- Needed: a holder for the ball bearing of a reducer's input shaft, inside the plate that carries the reducer.
- Datum: the plate's face under the reducer, depth 0, measured into the plate on the shaft's axis.
- Plate: a 68 mm bore, 4 mm deep; within it a 30.5 mm bore, 7 mm deep; then a 19 mm through hole.
- Reducer: its ring-shaped spigot, 63.5 mm inside and 67.97 outside, enters the 68 mm bore by 2 mm when it is bolted down.
- Bearing: 10 × 22 × 6, from depth 1 to 7.
- Shaft: a 13 mm collar stands on the bearing's reducer side.
- The reducer's rotating cam begins 1 mm above the face.
- Load on the bearing: about 300 N radial from a belt, and 130 N axial either way.
- Greased on the reducer's side, indoors.
- 30 a year.

The reducer's own spigot can hold this cap, so it needs no screws. A disc of 67.97 mm, 2 mm thick, fills the space between the floor of the 68 mm bore and the spigot, and is trapped when the reducer is bolted on.

The disc also centres the bearing. Pilot and bearing seat are turned in one chucking from 6061 aluminium, so the shaft runs true to the reducer. The seat is 21.98 mm for a light press on the outer ring, in a hub of 30 mm with a 4 mm wall.

For the 130 N of thrust, a 1 mm lip closes the hub towards the reducer, and the plate's floor takes the other direction. The lip's shear stress is 130 / (π × 22 × 1) = 2 MPa. Its 19 mm hole clears the shaft's collar. The hub's mouth stops 0.1 mm short of the plate's floor, so it is the bearing that meets the floor.

The model, in CadQuery:

```python
"""Input cap 25. z = 0 is the plate's face under the reducer, and z points toward the reducer: a depth in the plate is a negative z."""

import cadquery as cq

PILOT = 68
SPIGOT = 2
PLATE = 8
SLIP = 0.03
TIGHT = 0.02
LEAD_IN = 0.4
INPUT_BEARING = (10, 22, 6, 13.8)
CAP_T = 2
CAP_D = 30
BEARING_Z = 1 - PLATE


def turn(profile):
    """Revolves the half section (r, z) about z."""
    return cq.Workplane("XZ").polyline(profile).close().revolve(360, (0, 0), (0, 1))


def input_cap_profile():
    """The cap's lip and the plate's floor shut the input bearing in."""
    pilot, seat = (PILOT - SLIP) / 2, (INPUT_BEARING[1] - TIGHT) / 2
    mouth, lip = BEARING_Z + 0.1, BEARING_Z + INPUT_BEARING[2]
    return [
        (seat + LEAD_IN, mouth),
        (CAP_D / 2, mouth),
        (CAP_D / 2, -SPIGOT - CAP_T),
        (pilot - LEAD_IN, -SPIGOT - CAP_T),
        (pilot, LEAD_IN - SPIGOT - CAP_T),
        (pilot, -SPIGOT),
        (CAP_D / 2, -SPIGOT),
        (CAP_D / 2, 0),
        (seat - 1.5, 0),
        (seat - 1.5, lip),
        (seat, lip),
        (seat, mouth + LEAD_IN),
    ]


result = turn(input_cap_profile())
```
